Each of three small cross shafts in a robot's wrist carries a mitre gear, two ball bearings and a spur gear in a row, clamped between circlips. Two gaps in that row must be filled, one on each side of the bearing pair, and both are 4 mm long. Between the mitre gear and its gap lies a peel shim, 12 x 15 mm and about 0.5 mm thick, which takes up the play in the row.

The shaft is 12.01 mm there. The bearings are 12 x 28 x 8 mm; the shoulder of the inner ring is about 17 mm across, and the outer ring stands still. On one side a circlip in the housing reaches inwards to 20 mm diameter, and on the other the housing's bore is 23 mm.

Thrust from the mitre gear peaks near 60 N. Speed is up to 4,800 rpm, in oil. The parts have to slide on by hand. That makes six per robot, 9,000 a year.

A plain ring does this. Both gaps are 4 mm, so one part serves all six places and can't be mixed up.

The outside is 16 mm. That rests on the inner ring's shoulder, 17 mm across, without touching the ring that stands still, and it passes the housing's circlip with 2 mm to spare. The bore is 12.1 mm, so it slides along the 12.01 mm seat by hand.

Within their broken edges the two end faces have about 68 mm² each, and the peel shim touches only 54 mm² of one. There 60 N makes 1.1 MPa, which is little for soft steel, so C45 needs no hardening. What matters is that the faces are parallel, because they square the gear to the bearing. The ring is turned from bar, which at 9,000 a year runs without attention. The edges are broken by 0.2 mm to keep burrs off the faces, and it is oiled against rust until it is fitted.

The model, in build123d:

```python
"""Gear spacer."""

import math
from collections import namedtuple
from build123d import *

Round = namedtuple("Round", "start outside inside edge ramps funnel", defaults=((), 0.4, (), False))
PITCH = {3: 0.5, 4: 0.7, 5: 0.8, 6: 1, 8: 1.25, 10: 1.5, 12: 1.75, 16: 1.5, 32: 1.5}
WAYS = {"+X": (1, 0, 0), "-X": (-1, 0, 0), "+Y": (0, 1, 0), "-Y": (0, -1, 0), "+Z": (0, 0, 1), "-Z": (0, 0, -1)}
LEAD_IN = 0.6
DRILL_POINT = 140
TAP_RUN_OUT = 2.5
RAMP_LONG, RAMP_ANGLE = 2.5, 30  # the lead-in over which an O-ring or a seal's lip is pushed
RAMP_HIGH = RAMP_LONG * math.tan(math.radians(RAMP_ANGLE))
GEAR_SPACER = Round(0, [(16, 4)], [(12.1, 4)], 0.2)


def plane(way, level):
    """The plane square to an axis, on which a sketch's two coordinates are the other two axes in their order."""
    return {"X": Plane.YZ.offset(level), "Y": Plane.XZ.offset(-level), "Z": Plane.XY.offset(level)}[way[-1]]


def seat(way, level, at=(0, 0)):
    """A place on such a plane with its z along way."""
    face = plane(way, level)
    return Plane(face.from_local_coords(at), face.x_dir, WAYS[way]).location


def seats(cut, lift=0):
    return [seat(cut.way, cut.level, p) * Pos(0, 0, lift) for p in cut.at]


def outline(points, radius=0):
    """A polygon; a point's third number is its own corner radius."""
    with BuildSketch() as sketch:
        with BuildLine():
            Polyline([p[:2] for p in points], close=True)
        make_face()
        for p in points:
            if r := (p[2] if len(p) > 2 else radius):
                fillet(sketch.vertices().sort_by_distance((*p[:2], 0))[0], r)
    return sketch.sketch


def pad(sketch, way, level, to, taper=0, mode=Mode.ADD):
    """Extrudes a sketch from one coordinate of an axis to another."""
    along = Vector(WAYS["+" + way[-1]]) * math.copysign(1, to - level)
    faces = [f if f.normal_at().dot(along) > 0 else -f for f in (plane(way, level) * sketch).faces()]
    return extrude(faces, abs(to - level), taper=taper, mode=mode)


def spin(points, place=Location(), mode=Mode.ADD):
    """Revolves (radius, z) points about the z of a place."""
    return revolve((place * (Plane.XZ * outline(points))).faces(), Axis.Z.located(place), mode=mode)


def profile(piece):
    """The half section of a Round, its outside edges chamfered."""
    def steps(rows):
        ends = [piece.start] + [z for _, z in rows]
        return [(d / 2, z) for k, (d, _) in enumerate(rows) for z in ends[k:k + 2]]

    corners = steps(piece.outside) + steps(piece.inside or [(0, piece.outside[-1][1])])[::-1]
    ramped = [corners[2 * k] for k in piece.ramps]
    points = []
    for a, b, c in zip(corners[-1:] + corners, corners, corners[1:] + corners[:1]):
        convex = (b[0] - a[0]) * (c[1] - b[1]) - (b[1] - a[1]) * (c[0] - b[0]) > 0
        if b in ramped:
            points += [(b[0] - RAMP_HIGH, b[1]), (b[0], b[1] + RAMP_LONG)]
        elif piece.funnel and b == corners[2 * len(piece.outside)]:
            points += [(b[0] + RAMP_HIGH, b[1]), (b[0], b[1] - RAMP_LONG)]
        elif convex and b[0] and piece.edge and min(math.dist(a, b), math.dist(b, c)) > 2 * piece.edge:
            points += [tuple(b[i] + (p[i] - b[i]) * piece.edge / math.dist(p, b) for i in (0, 1)) for p in (a, c)]
        else:
            points.append(b)
    return points


def tool_profile(cut):
    """The half section of what a cut takes away at one of its places; z = 0 is its level."""
    r, depth, point = cut.d / 2, cut.depth, 1 / math.tan(math.radians(DRILL_POINT / 2))
    if cut.kind == "ream":
        return [(0, 0), (r, 0), (r, -depth - 1), (0, -depth - 1 - r * point)]
    if cut.kind == "tap":
        core, floor = r - PITCH[cut.d] / 2, depth + TAP_RUN_OUT * PITCH[cut.d]
        return [(0, 0), (r, 0), (r, -depth), (core, -depth), (core, -floor), (0, -floor - core * point)]
    if cut.kind == "fit":
        return [(0, 0), (r + LEAD_IN, 0), (r, -LEAD_IN), (r, -depth), (0, -depth)]
    if cut.kind == "ramp":
        return [(0, 0), (r + RAMP_HIGH, 0), (r, -depth), (0, -depth)]
    if cut.kind == "sink":
        return [(0, 0), (r, 0), (0, -r)]
    return [(0, cut.above), (r, cut.above), (r, -depth), (0, -depth)]


def machine(*cuts, on=Location()):
    """Cuts faces, bores and holes into the piece that is being built; holes in a slanted face are placed on it."""
    tools = []
    for cut in cuts:
        if cut.kind in ("pocket", "skim"):
            pad(cut.at(), cut.way, cut.level, cut.level + sum(WAYS[cut.way]) * cut.above, mode=Mode.SUBTRACT)
        else:
            tool = spin(tool_profile(cut), mode=Mode.PRIVATE)
            tools += [on * place * tool for place in seats(cut)]
    if tools:
        add(tools, mode=Mode.SUBTRACT)


def turned(piece, *cuts):
    with BuildPart() as part:
        spin(profile(piece))
        machine(*cuts)
    return part.part


result = turned(GEAR_SPACER)
```
